Two of these stop an outward-opening guard door as it shuts, and hold the ends of its outside grip; at 60 doors that makes 120 a year. Taking the outer face of the door's edge tube (corners R4) at its free edge as datum, the fixed jamb is a 50 mm square tube with R9 corners that starts 5 mm beyond the edge and stands 15 mm further out, and the grip is a Ø16 bar with its axis 52 mm out and 46 mm beyond the edge. A person may push the shut door inward with 500 N, shared by the two, and hands pass close by.

The stop must reach from the door round the jamb's corner and out to the grip, all in one plane. A flat hook does that, laser-cut from 10 mm S235 and tumbled, because hands touch it.

It is welded to the door tube over 19 mm, starting 5 mm in from the edge so that the weld stays off the R4 corner. Its bearing edge lies on the jamb from 3 to 34 mm beyond the datum. The jamb's rounded corner takes up the first part, which leaves 20 mm of flat contact.

The narrowest neck is 13 mm. With 250 N at the far end of the contact, about 35 mm away, the stress is 250 x 35 / (10 x 13² / 6) = 31 MPa.

The outer end reaches at least 5 mm past the grip bar all round, for its weld, and its corners are rounded to R12. Between bar and jamb, 29 mm stays free for fingers.

CAD program (CadQuery, mm):

```python
"""Door stop. Welded to the lock stile, whose outer edge is the origin, it reaches round the jamb."""

import cadquery as cq

POST = 50
FRAME = 35
FRAME_R = 4
DOOR_GAP = 5
DOOR_STOP_T = 10
GRIP_AT = (-52, 46)

jamb, (x, y) = FRAME - POST, GRIP_AT
hook = (
    cq.Workplane("XY")
    .polyline([(0, -24), (0, -FRAME_R - 1), (jamb, DOOR_GAP - 2), (jamb, 34), (x + 4, y + 22), (x - 20, y), (2 * jamb, -2)])
    .close()
    .extrude(DOOR_STOP_T)
    .edges("|Z")
    .filter(lambda e: e.Center().x < 1.5 * jamb)
    .fillet(12)
)

result = hook
```
